This housing is the last tilting link of a robot's wrist. It joins the tilt drive to the drive that turns the tool.

Origin: where the tilt axis x crosses the tool axis n.
- At x = 77: tilt reducer, flange 240, pilot 198 reaching 34 deep, sixteen M10 on a 219 circle, peak 3,000 N m. Four oil ports in its tail lie on a 140 circle.
- At x = −84: bearing trunnion, pilot 68, six M6 on an 88 circle.
- At n = 171: tool reducer, flange 218, pilot 182 reaching 32 deep, twelve M8 on a 200 circle, peak 1,500 N m.
- At n = 126: shaft cartridge, pilot 68, four M6 on an 82 circle.
- A pair of mitre gears, 67 across, meets at the origin in oil shared with the tilt reducer. The tool reducer has its own oil.
- To zero the tool axis, an M8 gauge cartridge screws in toward the tool and seats at n = 112, 98 mm from the tool axis at x = −49. Its 3 mm feeler passes out through the tool reducer's seat.
- The housing tilts between the cheeks of a fork, at x = ±114.
- Away from the tool, stay within 130 mm of the tilt axis.
- It carries 210 kg at n = 230. Low weight matters.
- 1,500 a year; the foundry can't age castings.

Weight here loads every joint behind it, so the body is A356, sand-cast with cores and used as cast. It is a drum of 121 mm radius round the tilt axis, with a nose of 109 mm radius toward the tool.

Soft threads call for length: the M10 are 24 mm deep and the M8 22 mm. At 18 kN each, the M10 hold 16 × 18 × 0.15 × 0.1095 = 4.7 kN m by friction, against the 3.0 kN m peak. At 14 kN the M8 hold 2.5 against 1.5.

A wall about 10 mm thick stands between the tilt reducer's pocket and the gear room. Four 10 mm holes through it, on the reducer's port circle, let the oil pass. Five M18 plug holes serve the two oil baths.

All bored seats face one of three sides, so three milling set-ups finish them. The plug holes and the gauge's hole are drilled from other sides.

The model, in build123d:

```python
"""Tilt body. The tilt axis is X, and the tool axis n points along -Y."""

import math
from collections import namedtuple
from functools import cache
from build123d import *

STOCK = 3
SEAT_PLAY = 0.1  # a milled pilot is this much over the bought unit's size
LEAD_IN = 0.5
PITCH = {3: 0.5, 4: 0.7, 5: 0.8, 6: 1, 8: 1.25, 10: 1.5, 12: 1.75, 16: 2, 20: 2.5}
Reducer = namedtuple("Reducer", "flange thick circle screws m spigot tail face carrier out_circle out_screws out_m out_depth bore")
WRIST_GEAR = Reducer(240, 17, 219, 16, 10, 198, 34, 35, 164, 138, 9, 12, 19, 68)
HAND_GEAR = Reducer(218, 14, 200, 12, 8, 182, 32, 33, 150, 125, 12, 10, 17, 40)
PORT_CIRCLE, PORT_D = 140, 10
GAUGE_ANGLES = {"Main": 60, "A3": 100, "A4": 180, "A5": 247, "A6": 150}
GAUGE_SPOT_D = 16
A6_GAUGE_R = 98
A6_GAUGE_AT = 112
A5_SEAT = 77
A6_SEAT = 171
FORK_GAP = 114
WELL = 126
A5_PLUG_AT = 52
A6_PLUG_AT = 149
TILT_DRUM = [(0, A5_SEAT + STOCK), (121, A5_SEAT + STOCK), (121, -8, 14), (80, -26, 20), (62, -84 - STOCK), (0, -84 - STOCK)]
TILT_NOSE = [(0, A6_SEAT + STOCK), (109, A6_SEAT + STOCK), (109, 126, 30), (88, 88, 60), (66, 20), (0, 20)]
TILT_ROOM = [(0, 30), (88, 30, 10), (88, -4, 8), (58, -18, 10), (42, -66, 5), (0, -66)]
TRUNNION_SEAT = 84
TRUNNION_CIRCLE = 88
CARTRIDGE_D = 68
CARTRIDGE_FROM = 70
CARTRIDGE_FLANGE = 98
CARTRIDGE_CIRCLE = 82
X, Y, Z = Vector(1, 0, 0), Vector(0, 1, 0), Vector(0, 0, 1)
CUT = Mode.SUBTRACT
Hole = namedtuple("Hole", "at along d depth thread length pitch ream sink", defaults=(0, 0, 0, False, 0))


def along_x(x=0, y=0, z=0):
    """A plane square to X, whose own axes are Y and Z."""
    return Plane((x, y, z), Y, X)


def along_y(y=0, x=0, z=0):
    """A plane square to Y, whose own axes are Z and X."""
    return Plane((x, y, z), Z, Y)


def flipped(plane):
    return Plane(plane.origin, plane.x_dir, -plane.z_dir)


def spun(plane, angle):
    return Plane(plane.origin, plane.x_dir.rotate(Axis((0, 0, 0), plane.z_dir), angle), plane.z_dir)


def polar(r, angle):
    return r * math.cos(math.radians(angle)), r * math.sin(math.radians(angle))


def spots(plane, points):
    """The plane, moved to each of its points."""
    return [Plane(plane.from_local_coords(tuple(p)), plane.x_dir, plane.z_dir) for p in points]


def ring(plane, circle, count, start=None):
    """Places on a bolt circle; they straddle the plane's first axis unless a start is given."""
    return spots(plane, [polar(circle / 2, (180 / count if start is None else start) + 360 * k / count) for k in range(count)])


def radial(plane, r, angle):
    """A place on a drum about the plane's normal, facing outward."""
    out = spun(plane, angle).x_dir
    return Plane(plane.origin + out * r, plane.z_dir, out)


def outline(points, plane=Plane.XY):
    """A face inside corners (u, v) or (u, v, radius)."""
    corners = []
    for before, here, after in zip(points[-1:] + points[:-1], points, points[1:] + points[:1]):
        p = Vector(*here[:2])
        if len(here) == 2:
            corners.append([p])
            continue
        a, b = (Vector(*before[:2]) - p).normalized(), (Vector(*after[:2]) - p).normalized()
        half = math.acos(a.dot(b)) / 2
        reach = here[2] / math.tan(half)
        corners.append([p + a * reach, p + (a + b).normalized() * here[2] * (1 / math.sin(half) - 1), p + b * reach])
    edges = []
    for corner, following in zip(corners, corners[1:] + corners[:1]):
        if len(corner) == 3:
            edges.append(Edge.make_three_point_arc(*corner))
        if (following[0] - corner[-1]).length > 1e-6:
            edges.append(Edge.make_line(corner[-1], following[0]))
    return plane * Face(Wire(edges))


def turn(profile, plane=Plane.XY, mode=Mode.ADD):
    """Revolves a profile (radius, height) about the plane's normal."""
    revolve(outline(profile, Plane(plane.origin, plane.x_dir, -plane.y_dir)), Axis(plane.origin, plane.z_dir), mode=mode)


def rod(d, start, end, plane=Plane.XY, mode=Mode.ADD, bore=0):
    turn([(bore / 2, start), (d / 2, start), (d / 2, end), (bore / 2, end)], plane, mode)


def recess(d, depth, plane, above=STOCK + 1):
    """A bored seat under the plane, with its lead-in."""
    turn([(0, -depth), (d / 2, -depth), (d / 2, -LEAD_IN), (d / 2 + LEAD_IN, 0), (d / 2 + LEAD_IN, above), (0, above)], plane, CUT)


def tapped(places, m, length, pitch=None, depth=None):
    pitch = pitch or PITCH[m]
    return [Hole(p.origin, -p.z_dir, round(m - pitch + 0.01, 1), depth or length + 3 * pitch, m, length, pitch) for p in places]


def plain(places, d, depth, ream=False, sink=0):
    return [Hole(p.origin, -p.z_dir, d, depth, ream=ream, sink=sink) for p in places]


def drill(holes):
    """Drilled holes with their points; threads at the major diameter."""
    tools = []
    for h in holes:
        mouth = [(h.thread / 2, -2), (h.thread / 2, h.length), (h.d / 2, h.length)] if h.thread else [(h.d / 2, -2)]
        if h.sink:
            mouth = [(h.sink / 2, -2), (h.sink / 2, 0), (h.d / 2, (h.sink - h.d) / 2)]
        tools.append(Plane(h.at, z_dir=h.along) * Solid.revolve(outline([(0, -2), *mouth, (h.d / 2, h.depth), (0, h.depth + 0.3 * h.d)], Plane.XZ), 360, Axis.Z))
    for size in {(h.d, tuple(h.along)) for h in holes}:
        add([tool for tool, h in zip(tools, holes) if (h.d, tuple(h.along)) == size], mode=CUT)


def case_screws(gear, seat):
    return ring(seat, gear.circle, gear.screws)


def gauge_hole(place, depth, sunk=20):
    """A spot drill's cone seats the gauge cartridge, and the tapping hole goes through for its feeler."""
    return plain([place.offset(sunk)], GAUGE_SPOT_D, sunk - 0.9) + tapped([place], 8, 13, depth=depth)


def plug_holes(places, depth):
    return tapped(places, 18, 11, 1.5, depth)


def cheek(side, x):
    """A plane square to the tilt axis, so far out on side 1 or -1, that faces outward. Its first axis points away from the tool."""
    return Plane((side * x, 0, 0), Y, X * side)


NOSE = flipped(along_y())
A6_NOTCH = polar(A6_GAUGE_R, GAUGE_ANGLES["A6"])
TILT_GAUGE = flipped(spots(NOSE.offset(A6_GAUGE_AT), [A6_NOTCH])[0])
TILT_POCKET = A5_SEAT - WRIST_GEAR.tail - 3
TILT_PLUGS = [radial(along_x(14), 120, 0), *(radial(along_x(A5_PLUG_AT), 120, angle) for angle in (90, 270)), *(radial(NOSE.offset(A6_PLUG_AT), 108, angle) for angle in (60, 240))]
TILT_HOLES = [*tapped(case_screws(WRIST_GEAR, along_x(A5_SEAT)), WRIST_GEAR.m, 24), *tapped(case_screws(HAND_GEAR, NOSE.offset(A6_SEAT)), HAND_GEAR.m, 22),
              *tapped(ring(NOSE.offset(WELL), CARTRIDGE_CIRCLE, 4, 0), 6, 13), *tapped(ring(cheek(-1, TRUNNION_SEAT), TRUNNION_CIRCLE, 6), 6, 14), *gauge_hole(TILT_GAUGE, A6_SEAT - A6_GAUGE_AT + 1), *plug_holes(TILT_PLUGS, 36),
              *plain(ring(along_x(TILT_POCKET), PORT_CIRCLE, 4), PORT_D, 12)]


@cache
def tilt_skin():
    with BuildPart() as tilt:
        turn(TILT_DRUM, along_x())
        turn(TILT_NOSE, NOSE)
    return tilt.part


@cache
def tilt_casting():
    with BuildPart() as room:
        turn(TILT_ROOM, along_x())
        rod(110, CARTRIDGE_FROM - 2, WELL, NOSE, CUT)
    with BuildPart() as tilt:
        add(tilt_skin())
        add(room.part, mode=CUT)
        rod(WRIST_GEAR.flange + 8, A5_SEAT + STOCK, FORK_GAP, along_x(), CUT)
        rod(WRIST_GEAR.spigot - 2 * STOCK, TILT_POCKET, FORK_GAP, along_x(), CUT)
        rod(CARTRIDGE_D - 2 * STOCK, 50, FORK_GAP, cheek(-1, 0), CUT)
        for d, start in ((HAND_GEAR.spigot - 2 * STOCK, A6_SEAT - HAND_GEAR.tail - 3), (CARTRIDGE_FLANGE + 6, WELL + STOCK), (CARTRIDGE_D - 2 * STOCK, 30)):
            rod(d, start, A6_SEAT + 10, NOSE, CUT)
        rod(CARTRIDGE_D + 2, 16, CARTRIDGE_FROM + 2, NOSE, CUT)
    return tilt.part


TILT_SEATS = [(along_x(A5_SEAT), WRIST_GEAR.flange + 6, WRIST_GEAR.spigot + SEAT_PLAY, WRIST_GEAR.tail + 2), (cheek(-1, TRUNNION_SEAT), 130, CARTRIDGE_D, 19),
              (NOSE.offset(A6_SEAT), HAND_GEAR.flange + 6, HAND_GEAR.spigot + SEAT_PLAY, HAND_GEAR.tail + 2), (NOSE.offset(WELL), CARTRIDGE_FLANGE + 4, CARTRIDGE_D, WELL - CARTRIDGE_FROM + 1)]

with BuildPart() as tilt:
    add(tilt_casting())
    for seat, face, bore, depth in TILT_SEATS:
        rod(face, 0, STOCK + 1, seat, CUT)
        recess(bore, depth, seat)
    drill(TILT_HOLES)

result = tilt.part
```
